Two jobs, one part: centre a magnetic encoder disc on a motor shaft within about 0.03 mm, and act as the nut that clamps what sits on the shaft's end. The shaft's rear end is zero; plus is forward.

- Shaft: M10 × 0.75 outside thread from 0 to 5 mm, then a ground 10 mm seat.
- Brake hub, to be clamped: rear face at 8.5 mm.
- Disc: 14 mm bore, 30 mm outside, 2 mm thick, bonded. Its rear face belongs at −3.7 mm.
- Circuit board: face at −5 mm. The encoder chip on it ends 0.4 mm behind the disc.
- A 4 mm rod with a magnet in its end stands out of the shaft to −3 mm and must stay free. It goes in from the front, after this part is tight.
- A fixed steel plate with a 20 mm hole lies from −0.5 to 1 mm.

Speed is 3,000 rpm. The part is screwed on from the rear, where only its end face can be reached. Supply 1,000 a year.

A thread centres poorly, so the two jobs get separate surfaces. A plain 10.02 mm bore, 4.5 mm long, covers 3.5 mm of the ground seat and centres the part. The M10 × 0.75 thread behind it only pulls, and thread locker keeps it from working loose. Bore, thread and hub are turned in one chucking, and the disc's seat follows in a collet on that hub.

Aluminium is used because two magnets are close by, and steel would draw their fields aside.

The part is 12.2 mm long. Its 14.5 mm hub passes the fixed plate with 2.75 mm a side. The disc sits on a 13.98 mm seat against an 18 mm flange, 1 mm thick, which sets its height without adjustment. The 9.25 mm bore at the rear leaves the rod's magnet free.

A slot across the end face, 2 mm wide and 1.2 mm deep, takes the driver.

CAD program (OpenSCAD, mm):

```openscad
/* Encoder carrier. Its plain bore centres the code disc on the shaft's ground seat, within 0.03; its thread clamps the brake hub, and the bearing ahead of it, to the shaft's shoulder.

Heights named Z_ count from the module's rear face, where the shaft's rear end is at 11. The solid's own zero is its rear end face, 3.7 behind the shaft's end; plus is forward. */

$fn = 96;
eps = 0.01;

EDGE = 0.3;  // broken edges and seams
CLOSE = 0.02;  // play of the bore on the shaft's seat, and of the disc on its own
SEAT_D = 10;  // the shaft's ground seat, h6
NUT_PITCH = 0.75;
Z_BRAKE_HUB = 19.5;
Z_CODE_DISC = 7.3;  // the disc's rear face, 0.4 from the encoder chip; both heights are held within 0.15
CODE_DISC = [14, 30, 2];  // bore, outside, thickness
CARRIER_FLANGE_D = 18;
CARRIER_FLANGE = 1;
CARRIER_HUB_D = 14.5;
CARRIER_BORE = SEAT_D - NUT_PITCH;
CARRIER_PILOT = 4.5;
Z_CARRIER_PILOT = Z_BRAKE_HUB - CARRIER_PILOT;
Z_CARRIER_THREAD = 10;
DRIVER_SLOT = [2, 1.2];  // width, depth

Z_CARRIER_FLANGE = Z_CODE_DISC + CODE_DISC[2];

// The turned outline as (radius, height).
module carrier_outline() {
    pilot_r = (SEAT_D + CLOSE) / 2;
    hub_r = CARRIER_HUB_D / 2;
    flange_r = CARRIER_FLANGE_D / 2;
    disc_seat_r = (CODE_DISC[0] - CLOSE) / 2;
    bore_r = CARRIER_BORE / 2;
    z_flange_front = Z_CARRIER_FLANGE + CARRIER_FLANGE;

    polygon([
        [pilot_r, Z_BRAKE_HUB - EDGE],
        [pilot_r + EDGE, Z_BRAKE_HUB],
        [hub_r - EDGE, Z_BRAKE_HUB],
        [hub_r, Z_BRAKE_HUB - EDGE],
        [hub_r, z_flange_front],
        [flange_r - EDGE, z_flange_front],
        [flange_r, z_flange_front - EDGE],
        [flange_r, Z_CARRIER_FLANGE],
        [disc_seat_r, Z_CARRIER_FLANGE],
        [disc_seat_r, Z_CODE_DISC + EDGE],
        [disc_seat_r - EDGE, Z_CODE_DISC],
        [bore_r + EDGE, Z_CODE_DISC],
        [bore_r, Z_CODE_DISC + EDGE],
        [bore_r, Z_CARRIER_PILOT - NUT_PITCH / 2],
        [pilot_r, Z_CARRIER_PILOT]
    ]);
}

module carrier() {
    difference() {
        rotate_extrude()
            translate([0, -Z_CODE_DISC])
                difference() {
                    carrier_outline();
                    translate([0, Z_CARRIER_THREAD])
                        square([SEAT_D / 2, Z_CARRIER_PILOT - Z_CARRIER_THREAD]);  // M10 x 0.75
                }
        translate([-CARRIER_FLANGE_D / 2, -DRIVER_SLOT[0] / 2, -eps])
            cube([CARRIER_FLANGE_D, DRIVER_SLOT[0], DRIVER_SLOT[1] + eps]);
    }
}

carrier();
```
